- What it does: closes the gap beside a lid's hinge, so that a pool robot's pump does not draw unfiltered water through it.
- Datum: robot's centre; x across, y along with the front negative. Depths are below the body's domed surface (radius 520 mm across, 235 mm along).
- Bed in the shell: 3.8 mm deep, from y -54.8 to about -60.5, out to x ±145.7. Five 3 mm pegs stand at x 0, ±70 and ±120, y -58.
- Panel clamped above: underside 2.8 mm deep, edge at y -64.5.
- Lid frame: edge at y -69.05 when shut. Four notches for the hinge's necks, 12 mm wide at x ±13 and ±31, run from this edge back to y -78. Only the lid's window spans them, 0.9 mm above the seal's bed-to-panel space at the inner two and 1.7 mm at the outer two. It swings through the gap each time the lid opens and must push the seal aside.
- Suction is below, pool water above. A small leak is acceptable.
- Chlorine, salt, 60 °C in the sun.
- Quantity: 40,000 a year.

This is a soft strip that must bend whenever the lid passes and spring back, so it is moulded in TPE.

Bed and panel leave 1 mm between them, and the strip fills it. It follows the dome, so it lies flat without being forced. Five 3.2 mm holes fit over the pegs, which keep it from being drawn out of its narrow bed.

The strip is 291 mm long and runs from y -55 to -69.3. That is 0.25 mm beyond the shut lid's edge, so the tip touches the frame between its notches. A larger overlap would drag more at each opening. At the four notches the tip meets nothing: the slits under the window, 12 mm wide and 0.9 or 1.7 mm high, leave about 60 mm² open.

About 9 mm of the strip stands free of the bed. How far it sags under suction, and how much then leaks, notches included, has to be tested.

CAD program (build123d, mm):

```python
"""Lid seal. A soft lip that shuts the gap in which the lid's edge swings."""

import math
from functools import cache
from build123d import *

CROWN_Z, DOME_RX, DOME_RY = 291, 520, 235
LID_TOP = -69.05
PANEL_X = 145.5
PANEL_T = 2.8
LID_SEAL_Y, LID_SEAL_T, LID_SEAL_PEGS = -55, 1, [(x, -58) for x in (-120, -70, 0, 70, 120)]


def tan(degrees):
    return math.tan(math.radians(degrees))


def polar(r, degrees):
    return r * math.cos(math.radians(degrees)), r * math.sin(math.radians(degrees))


def outline(corners, plane=Plane.XY, inset=0.0):
    """The closed wire through corners (u, v) or (u, v, radius), moved in by inset."""
    points = [Vector(*c[:2]) for c in corners]
    hand = math.copysign(1, sum(a.cross(b).Z for a, b in zip(points, points[1:] + points[:1])))
    turns = []
    for k, corner in enumerate(corners):
        come, go = (points[k] - points[k - 1]).normalized(), (points[(k + 1) % len(points)] - points[k]).normalized()
        bend = math.atan2(come.cross(go).Z, come.dot(go))
        inward = Vector(0, 0, hand).cross(come + go).normalized()
        at = points[k] + inward * (inset / math.cos(bend / 2))
        radius = max(corner[2] - inset * hand * math.copysign(1, bend), 0.3) if len(corner) > 2 and corner[2] else 0
        leg = radius * math.tan(abs(bend) / 2)
        turns.append((at - come * leg, at + (go - come).normalized() * radius * (1 / math.cos(bend / 2) - 1), at + go * leg, radius))
    edges = []
    for (start, middle, end, radius), following in zip(turns, turns[1:] + turns[:1]):
        assert (following[0] - end).dot(following[2] - end) >= 0, (corners, end)
        if radius:
            edges.append(Edge.make_three_point_arc(*map(plane.from_local_coords, (start, middle, end))))
        edges.append(Edge.make_line(*map(plane.from_local_coords, (end, following[0]))))
    return Wire(edges)


def prism(corners, plane, start, end, inset=0.0, draft=0.0):
    """An outline extruded from start to end along the plane's normal; it narrows by the draft on its way."""
    first = outline(corners, plane.offset(start), inset)
    if not draft:
        return Solid.extrude(Face(first), plane.z_dir * (end - start))
    return Solid.make_loft([first, outline(corners, plane.offset(end), inset + abs(end - start) * tan(draft))], ruled=True)


def pin(d, start, end, draft=0.0):
    """A round pin, boss or bore of diameter d at start; it narrows by the draft on its way."""
    way = Vector(end) - Vector(start)
    plane = Plane(origin=start, z_dir=way)
    return Solid.make_cone(d / 2, d / 2 - way.length * tan(draft), way.length, plane) if draft else Solid.make_cylinder(d / 2, way.length, plane)


def upright(d, at, start, end, draft=0.0):
    return pin(d, (*at, start), (*at, end), draft)


@cache
def dome(inset=0.0):
    axis = Axis((0, 0, CROWN_Z - DOME_RX), (0, 1, 0))
    r, z, reach = DOME_RY - inset, CROWN_Z - DOME_RY, 68
    rise, y = polar(r, reach)
    crown = Edge.make_bezier((0, -y, z + rise), (0, 0, z + r * r / rise), (0, y, z + rise), weights=[1, rise / r, 1])  # a true arc
    section = Wire([crown, *Wire.make_polygon([(0, y, z + rise), (0, y, -inset), (0, -y, -inset), (0, -y, z + rise)], close=False).edges()])
    return Solid.revolve(Face(section).rotate(axis, -45 - inset), 90 + 2 * inset, axis)


def lid_seal_plan(inset=0.0):
    return prism([(-PANEL_X, LID_SEAL_Y), (-PANEL_X, LID_TOP - 0.25), (PANEL_X, LID_TOP - 0.25), (PANEL_X, LID_SEAL_Y)], Plane.XY, 240, 300, inset)


with BuildPart() as seal:
    add(lid_seal_plan() & dome(PANEL_T))
    add([dome(PANEL_T + LID_SEAL_T), *[upright(3.2, at, 240, 300) for at in LID_SEAL_PEGS]], mode=Mode.SUBTRACT)

result = seal.part
```
